This is the magnet body of a spring-applied brake on a motor shaft. The pole face is z = 0, and the body's back is positive.

A potted ring coil, 35.1 × 44.9 × 4.7 mm with 300 turns, must pull a flat steel armature across 0.2 mm against 71 N. Six springs, 3.2 mm across, push the armature away from a 50.5 mm circle, at 0° and every 60°; each is 5.5 mm long with the armature 0.2 mm off.

The back sits in a 56 mm pilot, 1.8 mm deep, at z = 7. On the same 50.5 mm circle come nine M2 screws: at 30° from the front, at 80° and 100° from the back, and each again every 120°. Those at 80° reach 6 mm in.

A rotating collar, 26 mm across, runs through the middle. The coil's two leads leave sideways at 45°, through a rubber bush. Build quantity is 1,500 a year.

The body carries flux, so it is mild steel S235, turned as a ring 55.96 mm outside, 31 mm inside and 7 mm thick, then plated. The bore clears the collar by 2.5 mm.

The coil's groove is 5 mm deep and leaves a 2 mm back. Where the flux turns into the back there is π × 35 × 2 = 220 mm² of steel, a little more than the inner pole's 207 mm², so the back isn't the bottleneck.

The outer pole is 5.5 mm wide and holds everything else. The spring pockets are 3.4 mm across and 5.3 mm deep, with 1 mm of wall on each side. The nine M2 holes go right through, so they serve screws from either face.

A 3 mm side hole takes the bush. A 2.3 mm slot runs into it from the pole face, so the leads drop in with the coil and needn't be threaded through.

The part in CadQuery (millimetres):

```python
"""Brake body."""

import math
import cadquery as cq

LEAD = 0.3  # lead-in of seats and spigots
FIT = 0.04  # play of the body in its pilot
BRAKE_D, BRAKE_BORE, BRAKE_T = 56, 31, 7
COIL_BORE, COIL_D, COIL_T = 35, 45, 5
BRAKE_PCD, BRAKE_GAP = 50.5, 0.2
SPRING_L = 5.5
SPRING_POCKET_D = 3.4
SPRING_ANGLES = [60 * k for k in range(6)]
SPACER_ANGLES, MOUNT_ANGLES, POST_ANGLES = ([a + 120 * k for k in range(3)] for a in (30, 80, 100))
LEAD_ANGLE, LEAD_HOLE_D, LEAD_HOLE_Z = 45, 3, 2.8
LEAD_SLOT_W = 2.3  # from the pole face into that hole: the leads go in with the coil
OUTER_POLE_W = (BRAKE_D - COIL_D) / 2


def polar(r, angle):
    return r * math.cos(math.radians(angle)), r * math.sin(math.radians(angle))


def circle_of(pcd, angles):
    return [polar(pcd / 2, a) for a in angles]


def ring(bore, d, height):
    """A plain ring, standing on z = 0."""
    return cq.Workplane("XY").circle(d / 2).circle(bore / 2).extrude(height)


SPRING_HOLES = circle_of(BRAKE_PCD, SPRING_ANGLES)
BRAKE_THREADS = circle_of(BRAKE_PCD, sorted(SPACER_ANGLES + MOUNT_ANGLES + POST_ANGLES))


def lead_slot():
    middle = (BRAKE_D + COIL_D) / 4
    length = 2 * (BRAKE_D / 2 + 1 - middle) + LEAD_SLOT_W
    return (
        cq.Workplane("XY")
        .pushPoints([polar(middle, LEAD_ANGLE)])
        .slot2D(length, LEAD_SLOT_W, LEAD_ANGLE)
        .extrude(LEAD_HOLE_Z)
    )


def lead_hole():
    rim = cq.Plane(
        origin=(*polar(BRAKE_D / 2, LEAD_ANGLE), LEAD_HOLE_Z),
        xDir=(0, 0, 1),
        normal=(*polar(1, LEAD_ANGLE), 0),
    )
    return cq.Workplane(rim).circle(LEAD_HOLE_D / 2).extrude(-(OUTER_POLE_W + 1))


body = (
    ring(BRAKE_BORE, BRAKE_D - FIT, BRAKE_T)
    .edges("%CIRCLE")
    .chamfer(LEAD)
    .cut(ring(COIL_BORE, COIL_D, COIL_T))
    .pushPoints(SPRING_HOLES)
    .circle(SPRING_POCKET_D / 2)
    .cutBlind(SPRING_L - BRAKE_GAP)
    .pushPoints(BRAKE_THREADS)
    .circle(2 / 2)
    .cutBlind(BRAKE_T)
    .cut(lead_hole())
    .cut(lead_slot())
)

result = body
```
